Background: a humanoid's thighs and shanks are carbon tubes, 36 mm outside and 33 mm inside. Each end of each tube must be fixed to a flat metal face, square to the tube.

What it must do:
- Fit all the faces with one design. Every face has an M8 thread on the tube's axis. Thigh faces also have one 4 mm dowel, 11 mm off the axis; shank faces have two 3 mm dowels, 7.5 mm to either side. The dowels stand 5 mm proud. The face at the ankle is round and only 22 mm across.
- The two kinds of dowel never stand on the same face.
- Carry up to 6 kN along the tube, push or pull, from three drive rods of 2,000 N beside it.
- Carry 22.5 N m of twist without relying on friction.
- Quantity: 8 a year.

One pattern for eight places means drilling for both kinds of dowel: a 4.1 mm hole 11 mm from the axis and two 3.1 mm holes at 7.5 mm. Each end uses one set and leaves the other empty. That is cheaper than two nearly equal parts.

On the shank faces the dowels take the twist: 22.5 N m / 15 mm = 1,500 N on each of the pair, or 100 MPa against the 5 mm that stands in the hole. The thigh's single dowel can't do it alone. Its 22.5 N m / 11 mm = 2,050 N needs an equal force back at the axis, where the M8 screw has 0.5 mm of play all round in its 9 mm hole. Without friction the end turns some 2.6° about the dowel before the screw bears, so with that dowel the thigh ends miss the need. The designers of the thigh head and the knee block, which have the thigh's faces, are therefore asked to fit the shank's two 3 mm dowels, 7.5 mm to either side and 5 mm proud, instead of the 4 mm one. This part has the holes for either kind, so it seats on a thigh face with the one or the other, but only the pair carries the twist.

It is turned from 7075-T6. A 32.8 mm spigot, 25 mm long, is glued into the tube over some 2,580 mm², so a 6 kN pull makes 2.3 MPa in the epoxy. A push goes through the 4 mm flange, on which the tube stands. At the ankle the tube's wall stands 6.25 mm outside the edge of the face, so the push bends the 7 mm floor too: 6 kN x 6.25 mm / (π x 22 mm) = 540 N mm per mm, or some 66 MPa, which 7075-T6 bears easily.

The spigot is bored to 28 mm, which saves weight and makes room for the M8 head. A 7 mm floor carries that head. The screw must be tightened before the tube goes on.

CAD program (FreeCAD, mm):

```python
"""Tube end."""

import math
import FreeCAD as App
import Part
from FreeCAD import Vector

CLEAR = {2: 2.4, 2.5: 2.9, 3: 3.4, 4: 4.5, 5: 5.5, 6: 6.6, 8: 9}
LEAD_IN = 0.5
SLIP = 0.1
GLUE = 0.2  # on diameter
LEG_TUBE, TUBE_DOWEL = (36, 33), 11
SHANK_DOWEL = 3
SHANK_DOWEL_PCD = 15
TUBE_END_OUTSIDE = [(LEG_TUBE[1] - GLUE, 25), (42, 4)]
TUBE_END_BORE = [(28, 22), (CLEAR[8], 7)]


def stepped(steps, top=0.0, inside=False):
    """Radius and height of each corner of turned steps (diameter, length), from the top down, with lead-in chamfers."""
    sign, points, z = -1 if inside else 1, [], top
    sizes = [sign * d for d, _ in steps]
    for k, (d, length) in enumerate(steps):
        above, below = (d > 0 and all(sizes[k] > other + 2.5 * LEAD_IN for other in others) for others in (sizes[:k], sizes[k + 1:]))
        r, edge = d / 2, d / 2 - sign * LEAD_IN
        points += [(edge, z), (r, z - LEAD_IN)] if above else [(r, z)]
        z = round(z - length, 3)
        points += [(r, z + LEAD_IN), (edge, z)] if below else [(r, z)]
    return points


def half_section(outside, bore=None, top=0.0):
    inner = stepped(bore or [(0, sum(length for _, length in outside))], top, inside=True)
    points = [Vector(r, 0, z) for r, z in inner + stepped(outside, top)[::-1]]
    return Part.Face(Part.makePolygon(points + points[:1]))


def bore(d, depth, location):
    """A round hole, down from the location."""
    return Part.makeCylinder(d / 2, depth, location - Vector(0, 0, depth))


def circle_points(pcd, count, start=0):
    return [(pcd / 2 * math.cos(a), pcd / 2 * math.sin(a)) for a in (math.radians(start + 360 * k / count) for k in range(count))]


end = half_section(TUBE_END_OUTSIDE, TUBE_END_BORE, top=29).revolve(Vector(0, 0, 0), Vector(0, 0, 1), 360)
end = end.cut(bore(4 + SLIP, 7, Vector(0, TUBE_DOWEL, 7)))
for x, y in circle_points(SHANK_DOWEL_PCD, 2):
    end = end.cut(bore(SHANK_DOWEL + SLIP, 7, Vector(x, y, 7)))

result = end
Part.show(result)
```
